Heights are in mm above the shaft axis. The piston of this 3.5 cc two-stroke runs in a plated brass liner whose bore tapers from 16.65 at the foot to 16.60 at height 41.5 and 16.59 at the top. The liner alone must give the seal at top dead centre; its exhaust port is too wide for a ring.

The piston pin, 4.47 × 14, lies along the shaft and travels between 21 and 37. Two clips of 0.3 wire keep it in. The rod's small end is 4 wide and 7.3 in diameter, and must be able to slide 2.4 rearward on the pin during assembly.

The exhaust port's floor is at 28 and must be uncovered at the bottom and covered from below at the top. The head is at 44.5 and the counterweight reaches up to 11. Side transfer passages fill from under the piston.

Gas force 866 N, 28,000 rpm, band about 190 °C, liner 160 °C. Yearly need: 3,000.

Low mass matters at 28,000 rpm, so the piston is a hollow A380 die casting, turned, bored for the pin and ground.

The crown is 7 above the pin: level with the port floor at the bottom and 0.5 below the head at the top. The skirt reaches 9.5 below the pin. It covers the port floor by 0.5 at the top and clears the counterweight by 0.5 at the bottom. Arches in its sides feed the transfers.

A 16.60 band 4.5 above the pin meets the liner's taper at top dead centre. The crown's edge is 0.04 smaller because it runs hotter. Hot, the band pinches by 16.6 × (21.5 × 170 − 20.5 × 140) × 10⁻⁶ = 0.013. A high-silicon alloy would pinch less, so this piston needs a rich running-in.

The pocket between the bosses is 9.6 wide at its mouth, which leaves the rod its 2.4 of slide despite the draft. Notches beside the clip grooves let a pick lift the clips.

The part in CadQuery (millimetres):

```python
"""Piston. The origin lies on the pin."""

import cadquery as cq

BORE = 16.6
PIN_D = 4.5
CROWN, SEAL_BAND, SKIRT, SKIRT_BORE, BOSS_Z = 7, 4.5, -9.5, 14.8, -7  # crown and bosses reach 1.5 d from the pin's axis
POCKET_W, POCKET_L, POCKET_R, POCKET_TOP = 9.6, 13.2, 3, 5  # the rod slides in it far enough to leave the crankpin
ARCH_R, ARCH_Z = 6, -12.5
CLIP_X = 7.3
CLIP_GROOVE_D = 4.8
CLIP_GROOVE_W = 0.5
PICK_D, PICK_Z, PICK_DEPTH = 1.5, -2.6, 1.4  # a notch by which each clip is picked out
DRAFT = 1.5

PISTON_PROFILE = [(BORE - 0.02, SKIRT), (BORE, SEAL_BAND), (BORE - 0.04, CROWN)]  # the hot crown has more room


def piston_hollow():
    """The cast inside of the skirt and the pocket between the pin's bosses."""
    skirt = (
        cq.Workplane("XY", origin=(0, 0, SKIRT - 1))
        .circle(SKIRT_BORE / 2)
        .extrude(BOSS_Z - SKIRT + 1, taper=DRAFT)
    )
    pocket = (
        cq.Workplane("XY", origin=(0, 0, BOSS_Z))
        .placeSketch(cq.Sketch().rect(POCKET_W, POCKET_L).vertices().fillet(POCKET_R))
        .extrude(POCKET_TOP - BOSS_Z, taper=DRAFT)
        .faces(">Z")
        .edges()
        .fillet(1)
    )
    return skirt.union(pocket)


pick_notch = (
    cq.Workplane("XZ", origin=(0, 0, PICK_Z))
    .polyline([
        (BORE / 2, 0),
        (BORE / 2, PICK_D / 2),
        (BORE / 2 - PICK_DEPTH, PICK_D / 2),
        (BORE / 2 - PICK_DEPTH - 0.3 * PICK_D, 0),
    ])
    .close()
    .revolve(360, (0, 0, 0), (1, 0, 0))
)
arches = cq.Workplane("XZ", origin=(0, 0, ARCH_Z)).circle(ARCH_R).extrude(BORE, both=True)
pin_bore = cq.Workplane("YZ").circle(PIN_D / 2).extrude(BORE, both=True)

piston = (
    cq.Workplane("XZ")
    .polyline([(0, SKIRT), *[(d / 2, z) for d, z in PISTON_PROFILE], (0, CROWN)])
    .close()
    .revolve(360, (0, 0, 0), (0, 1, 0))
    .cut(piston_hollow())
    .cut(pick_notch)
    .cut(pick_notch.rotate((0, 0, 0), (0, 0, 1), 180))
    .cut(arches)  # arches in the skirt feed the transfer passages
    .cut(pin_bore)
)
for x in (CLIP_X, -CLIP_X):
    clip_groove = (
        cq.Workplane("YZ", origin=(x, 0, 0))
        .circle(CLIP_GROOVE_D / 2)
        .extrude(CLIP_GROOVE_W / 2, both=True)
    )
    piston = piston.cut(clip_groove)

result = piston
```
